- Links a robot's elbow to its wrist, and houses the motor that bends the wrist.
- Datum: the roll axis J4 and its output face, x = 0; y left, z up.
- Elbow: output 62 across, six M4 threads on a 42 circle, and in the middle a cable tube, 15 mm inside, whose 17.8 mm nose reaches to x = 9.
- Wrist: a drum of radius 37 turning ±120° about a cross axis J5 at x = 237. Its left output face is at y = 39 (eight M3 threads on a 48 circle, 30 mm centring hub), its right end at y = -30 (hollow journal, 32 mm land, 50 mm flange). Beyond the drum it is 66 across, out to 71 from J5, and at ±122° it stops against two 3 mm rubber pads glued to the fork's root.
- Motor: 40 square, 80 long, parallel to J5 and 100.5 behind it; its belt runs outside the left cheek. It hangs on a 4 mm plate that seats at y = 36, with four M3 screws in slots for tightening the belt.
- On top: a valve plate at z = 46, on four M4 screws at x = 25 and 131, y = 10 and 24. Between them, at x = 83, an M12 x 1 tool socket at y = 12 and an M10 x 1 air union at y = -10.
- Room: with covers on, it turns inside a 69 mm radius up to x = 177.
- Loads: J4 44 N m, J5 29 N m peak.
- Hosed down, IP67; 3000 a year.

The motor lies across the forearm, so the body is a box open at both sides, ending in a fork. Each side closes with a shallow cover. The left rim stands at y = 47 to make room for the belt, the right one at y = -44. At 86 mm high, the corner of the left rim is √(47² + 43²) = 64 mm from J4. The cover stands 9.5 mm above it, and its rounded edge comes to √(55² + 39.6²) = 67.8 mm, inside the 69 with 1.2 mm to spare.

A356 in a gravity die suits the volume, with sand cores for the motor bay and the fork's gap. Most walls are 4 to 6 mm.

An 8 mm bulkhead bolts to the elbow's output. Its six screws are reached from the front through a 52 mm bore at the root of the fork, which a cap then closes. The heads span 42 + 7 = 49 mm, so they pass.

The fork's cheeks are 4 mm at the left, where the hub and screws draw them to the output, and 6 at the right under the journal. Raised pads on top are machined level for the valve plate.

CAD program (CadQuery, mm):

```python
"""Forearm. The X axis is J4, with Y left and Z up, but x = 0 is at the elbow's axis: J4's output face, the brief's x = 0, lies at x = 83 here."""

import math
import cadquery as cq

FOREARM_LENGTH = 320
FRONT, BACK, LEFT, RIGHT, UP, DOWN = (1, 0, 0), (-1, 0, 0), (0, 1, 0), (0, -1, 0), (0, 0, 1), (0, 0, -1)
STOCK = 2  # on the machined faces of castings
WALL = 5
DRAFT = math.tan(math.radians(1.5))
LEAD_IN = 0.5
FLOAT = 0.2  # round a stub, which finds the axis before its screws are drawn tight
PITCH = {3: 0.5, 4: 0.7, 10: 1, 12: 1}  # M10 x 1 and M12 x 1 are the threads of air fittings and sockets
CLEAR = {3: 3.4, 4: 4.5}


class Round(tuple):
    """In an outline: an arc (u, v, r) about this centre; a plain (u, v, r) is a rounded corner."""


# the reducers' outputs; grease: radius and angle, on the output face
J4_OUT_D, J4_LENGTH, J4_OUT_PCD, J4_OUT_N, J4_OUT_SCREW, J4_GREASE = 62, 28, 42, 6, 4, (19, 0)
J5_LENGTH, J5_OUT_PCD, J5_OUT_N, J5_OUT_SCREW, J5_GREASE = 16.5, 48, range(0, 360, 45), 3, (19.5, 22.5)
HUB_D, HUB_WALL, HUB_SEAT = 30, 4, 56  # passes a fork's left cheek, which is wall thick, and centres the reducer's output
BELT_PITCH, BELT_TEETH, BELT_LENGTH = 3, 25, 276  # HTD 3M
STUB_LAND, STUB_WALL, STUB_FLANGE, STUB_PCD, STUB_SCREW, STUB_CORD = 32, 6, 50, 41, 3, 1  # J5, in a 6706 bearing
ELBOW_FRONT = 80
J4_SEAT = 55
FORE_ROOT, FORE_HALF, FORE_RIM, WRIST_R = ELBOW_FRONT + 1, 43, 44, 37
BELT_RIM, BELT_FLOOR = 47, 43.5  # the left side, where the J5 belt runs
FORE_SIDE = [(FORE_ROOT, -FORE_HALF, 4), (225, -FORE_HALF, 300), Round((FOREARM_LENGTH, 0, WRIST_R)), (225, FORE_HALF, 300), (FORE_ROOT, FORE_HALF, 4)]
FORE_WALL = 4
FORK_X, FORK_HALF, FORK_FLOOR = 260, 35, 39
FORE_SCREWS = [(352, 0), *[(x, z * way) for x, z in ((88, 37), (197, 38), (262, 35.5), (298, 33), (336, 27.5)) for way in (1, -1)]]
J4_FACE = J4_SEAT + J4_LENGTH
FORE_BULKHEAD = J4_FACE + 8
FORE_DECK = 46  # the machined pads on top
DECK_PADS = (108, 166, 214)
J5_MOTOR_Y = 36
WRIST_RIGHT, J5_SEAT = -30, 22.5
J5_FACE = J5_SEAT + J5_LENGTH
J5_HUB_Y = J5_FACE + HUB_WALL
CROTCH = ((FORK_X, 29), (FORK_X - 22, 60))  # the slope at the root of the fork, above and below


def seat(at, way):
    """The plane at a point with its normal along way. Its X is the link's X (Y, on an axis along X)."""
    return cq.Plane(at, LEFT if way[0] else FRONT, way)


def against(way):
    return tuple(-v for v in way)


def bolt_circle(at, way, pcd, angles):
    """Points on a circle about an axis; angles is a list of them, or their number."""
    angles = [(k + 0.5) * 360 / angles for k in range(angles)] if isinstance(angles, int) else angles
    plane = seat(at, way)
    return [plane.toWorldCoords((pcd / 2 * math.cos(math.radians(a)), pcd / 2 * math.sin(math.radians(a)))) for a in angles]


def on_side(y, spots):
    return [(x, y, z) for x, z in spots]


def oblong(u0, v0, u1, v1, r):
    return [(u0, v0, r), (u1, v0, r), (u1, v1, r), (u0, v1, r)]


def corner_arcs(corners, inset):
    """Start, middle and end of the arc at each corner of an outline (anticlockwise) that is drawn in by inset."""
    lines = []
    for a, b in zip(corners, corners[1:] + corners[:1]):
        ra, rb = (c[2] if isinstance(c, Round) else 0 for c in (a, b))
        angle = math.atan2(b[1] - a[1], b[0] - a[0]) - math.acos((ra - rb) / math.dist(a[:2], b[:2]))
        normal = cq.Vector(math.cos(angle), math.sin(angle))
        lines.append((normal, normal.x * a[0] + normal.y * a[1] + ra - inset))
    arcs = []
    for corner, (n0, d0), (n1, d1) in zip(corners, lines[-1:] + lines, lines):
        turn = n0.cross(n1).z
        if isinstance(corner, Round):
            r, centre, middle = corner[2] - inset, cq.Vector(corner[0], corner[1]), cq.Vector(n1.y - n0.y, n0.x - n1.x)
        else:
            sign = math.copysign(1, turn)
            r, middle = sign * max(corner[2] - sign * inset, min(corner[2] / 2, 4)), n0 + n1
            centre = cq.Vector(((d0 - r) * n1.y - (d1 - r) * n0.y) / turn, ((d1 - r) * n0.x - (d0 - r) * n1.x) / turn)
        points = [centre + n.normalized() * r for n in (n0, middle, n1)]
        arcs.append([(p.x, p.y) for p in points])
    return arcs


def outline(corners, y, inset=0.0):
    """A wire across Y of straight lines and tangent arcs round the corners."""
    first, *others = corner_arcs(corners, inset)
    wire = cq.Workplane("XZ", origin=(0, y, 0)).moveTo(*first[0]).threePointArc(*first[1:])
    for start, middle, end in others:
        wire = wire.lineTo(*start).threePointArc(middle, end)
    return wire.close()


def slab(corners, *levels):
    """An outline carried through levels (y, inset): a drafted extrusion."""
    return cq.Workplane(obj=cq.Solid.makeLoft([outline(corners, y, inset).val() for y, inset in levels], True))


def prism(corners, start, end):
    return outline(corners, start).extrude(start - end)


def parted(rim, reach):
    """Levels for a slab that is drafted both ways from the parting at y = 0 and has its own size at the rim."""
    return [(y, (abs(y) - rim) * DRAFT) for y in (-reach, 0, reach)]


def rods(points, way, d, start, end, taper=0.0):
    """Round bosses or holes, from start to end along way; they narrow toward the end by taper."""
    length = end - start
    rod = cq.Solid.makeCone(d / 2, d / 2 - taper * length, length) if taper else cq.Solid.makeCylinder(d / 2, length)
    place = cq.Location((0, 0, start), (0, 0, 1), 37)
    return cq.Workplane().newObject([rod.moved(cq.Location(seat(at, way)) * place) for at in points])


def fit_bore(at, way, d, depth):
    """A bore with a lead-in at its mouth."""
    return rods([at], way, d, -depth, 0).add(rods([at], against(way), d + 2 * LEAD_IN, 0, LEAD_IN + 0.1, 1))


def pocket(low, high, edges, r):
    size = [b - a for a, b in zip(low, high)]
    return cq.Workplane(origin=low).box(*size, centered=False).edges(edges).fillet(r)


def tapped(points, way, d, depth):
    core = rods(points, way, d - PITCH[d], -depth - 2 * PITCH[d], 0)
    return core.add(rods(points, way, d, -depth, 0.01))


def j5(y):
    """A point of J5 in the forearm."""
    return (FOREARM_LENGTH, y, 0)


J5_MOTOR_X = FOREARM_LENGTH - (BELT_LENGTH - BELT_PITCH * BELT_TEETH) / 2
J5_PLATE_SCREWS = [(J5_MOTOR_X + x, z) for x in (-12, 12) for z in (26.5, -26.5)]
FORE_SEAT = WRIST_RIGHT - 1 - STUB_WALL
FORE_CLIP, FORE_EARTH = (160, 4 - FORK_FLOOR, -32), (142, 4 - FORK_FLOOR, 32)
DECK_SCREWS = [(x, y, FORE_DECK) for x in DECK_PADS[::2] for y in (10, 24)]
DECK_SOCKET, DECK_AIR = (DECK_PADS[1], 12, FORE_DECK), (DECK_PADS[1], -10, FORE_DECK)

# the casting's skin
skin = slab(
    [(c[0] - STOCK, *c[1:]) if c[0] == FORE_ROOT else c for c in FORE_SIDE],
    *parted(FORE_RIM, FORE_RIM + STOCK)[:2],
    (BELT_RIM + STOCK, STOCK * DRAFT),
)
(x0, z0), (x1, z1) = CROTCH
fork = [(x0, z0, 6), (x0, -z0, 6), (x1, -z1, 1), (380, -z1, 1), (380, z1, 1), (x1, z1, 1)]
skin = skin.cut(prism(fork, -FORK_HALF, J5_FACE - STOCK))
skin = skin.union(rods([j5(0)], RIGHT, 70, 1 - WRIST_RIGHT - STOCK, FORK_HALF + 1))
for x in DECK_PADS:
    skin = skin.union(slab(oblong(x - 11, 38, x + 11, FORE_DECK + STOCK, 2), *parted(30, 30)))

# the room inside it
reach = BELT_RIM + STOCK + 3
bay = [
    (FORE_BULKHEAD + STOCK, -38, 5),
    (225, -38, 100),
    (FORK_X - 14, -36.5, 4),
    (FORK_X - 8, -27, 6),
    (FORK_X - 8, 27, 6),
    (FORK_X - 14, 36.5, 4),
    (225, 38, 100),
    (FORE_BULKHEAD + STOCK, 38, 5),
]
room = (
    slab(FORE_SIDE, (BELT_FLOOR, FORE_WALL), (reach, FORE_WALL - 0.3))
    .union(slab(FORE_SIDE, (-FORK_FLOOR, FORE_WALL), (-reach, FORE_WALL - 0.3)))
    .union(prism(bay, -FORK_FLOOR - 1, J5_MOTOR_Y - WALL))
    .union(prism(bay, J5_MOTOR_Y + 1.5, BELT_FLOOR + 1))
    .union(prism(oblong(J5_MOTOR_X - 25, -21.5, J5_MOTOR_X + 22, 21.5, 4), 0, BELT_FLOOR))
    .union(prism(oblong(FORE_BULKHEAD + 12, -27, J5_MOTOR_X - 33, 27, 10), 0, BELT_FLOOR))
)
for way, foot in ((LEFT, J5_MOTOR_Y), (RIGHT, FORK_FLOOR - 8)):
    room = room.cut(rods(on_side(0, FORE_SCREWS), way, 10, foot, reach, DRAFT))
# lugs on the wall, with pads that are faced for an earth wire's ring or a clip
lugs = [(x, y, z + math.copysign(2, z)) for x, y, z in (FORE_CLIP, FORE_EARTH)]
room = (
    room.cut(rods(lugs, RIGHT, 14, -11, -0.5))
    .cut(rods([FORE_CLIP, FORE_EARTH], RIGHT, 9, -1, STOCK))
    .cut(rods(DECK_SCREWS, DOWN, 10, 0, 12.5, DRAFT))
    .cut(rods([j5(0)], LEFT, 54, BELT_FLOOR, BELT_FLOOR + 1.5, DRAFT))
)
casting = skin.cut(room)

# the faces at the root, on both sides and on the deck
forearm = casting.intersect(
    cq.Workplane(origin=(FORE_ROOT, -FORE_RIM, -60)).box(300, FORE_RIM + BELT_RIM, 60 + FORE_DECK, centered=False)
)

# left cheek: the seat and the bore for a pilot hub, and the ways for the output's screws and grease
hub_at, through = j5(J5_HUB_Y), HUB_WALL + STOCK + 1
grease_r, grease_angle = J5_GREASE
forearm = (
    forearm.cut(rods([hub_at], LEFT, HUB_SEAT, 0, 5))
    .cut(fit_bore(hub_at, LEFT, HUB_D, through))
    .cut(rods(bolt_circle(hub_at, LEFT, J5_OUT_PCD, J5_OUT_N), LEFT, CLEAR[J5_OUT_SCREW], -through, 0))
    .cut(rods(bolt_circle(hub_at, LEFT, 2 * grease_r, [grease_angle]), LEFT, CLEAR[4], -through, 0))
)

# J5's motor plate and the left cover
forearm = (
    forearm.cut(pocket((J5_MOTOR_X - 92, J5_MOTOR_Y, -32), (J5_MOTOR_X + 25, J5_MOTOR_Y + 4, 32), "|Y", 5))
    .cut(tapped(on_side(J5_MOTOR_Y, J5_PLATE_SCREWS), LEFT, 3, 7))
    .cut(tapped(on_side(BELT_RIM, FORE_SCREWS), LEFT, 3, 5.6))
)

# right cheek: the bore for a stub, with a recess that squeezes its O-ring by a fifth
stub_at = j5(FORE_SEAT)
forearm = (
    forearm.cut(rods([stub_at], RIGHT, STUB_FLANGE + 2, 0, 4))
    .cut(rods([stub_at], RIGHT, STUB_LAND + FLOAT, -(STUB_WALL + STOCK + 1), 0))
    .cut(rods([stub_at], RIGHT, STUB_LAND + 2.6 * STUB_CORD, -0.8 * STUB_CORD, 0))
    .cut(tapped(bolt_circle(stub_at, RIGHT, STUB_PCD, 4), RIGHT, STUB_SCREW, STUB_WALL + STOCK + 1.5))
)

# the right cover, the clip and the earth
forearm = (
    forearm.cut(tapped(on_side(-FORE_RIM, FORE_SCREWS), RIGHT, 3, 6))
    .cut(rods([FORE_CLIP, FORE_EARTH], RIGHT, 11, 0, 3))
    .cut(tapped([FORE_CLIP], RIGHT, 3, 7))
    .cut(tapped([FORE_EARTH], RIGHT, 4, 7))
)

# the bulkhead on J4's output
j4_at = (J4_FACE, 0, 0)
grease_r, grease_angle = J4_GREASE
forearm = (
    forearm.cut(pocket((FORE_BULKHEAD, -FORE_RIM, -33), (FORE_BULKHEAD + 20, 24.5, 33), "|Y", 8))
    .cut(fit_bore((FORE_ROOT, 0, 0), BACK, J4_OUT_D, J4_FACE - FORE_ROOT))
    .cut(rods(bolt_circle(j4_at, BACK, J4_OUT_PCD, J4_OUT_N), BACK, CLEAR[J4_OUT_SCREW], -11, 0))
    .cut(rods([j4_at], BACK, 18, -11, 0))
    .cut(tapped(bolt_circle(j4_at, BACK, 2 * grease_r, [grease_angle]), BACK, 4, 12))
)

# the fork
forearm = (
    forearm.cut(pocket((FOREARM_LENGTH - 38, WRIST_RIGHT - 1, -52), (FOREARM_LENGTH + 40, J5_FACE, 52), "|X", 10))
    .cut(rods([(FORK_X + 2, 0, 0)], FRONT, 52, -11, 0))
)

# the deck
forearm = (
    forearm.cut(tapped(DECK_SCREWS, UP, 4, 8))
    .cut(tapped([DECK_SOCKET], UP, 12, 12))
    .cut(tapped([DECK_AIR], UP, 10, 12))
)

result = forearm
```
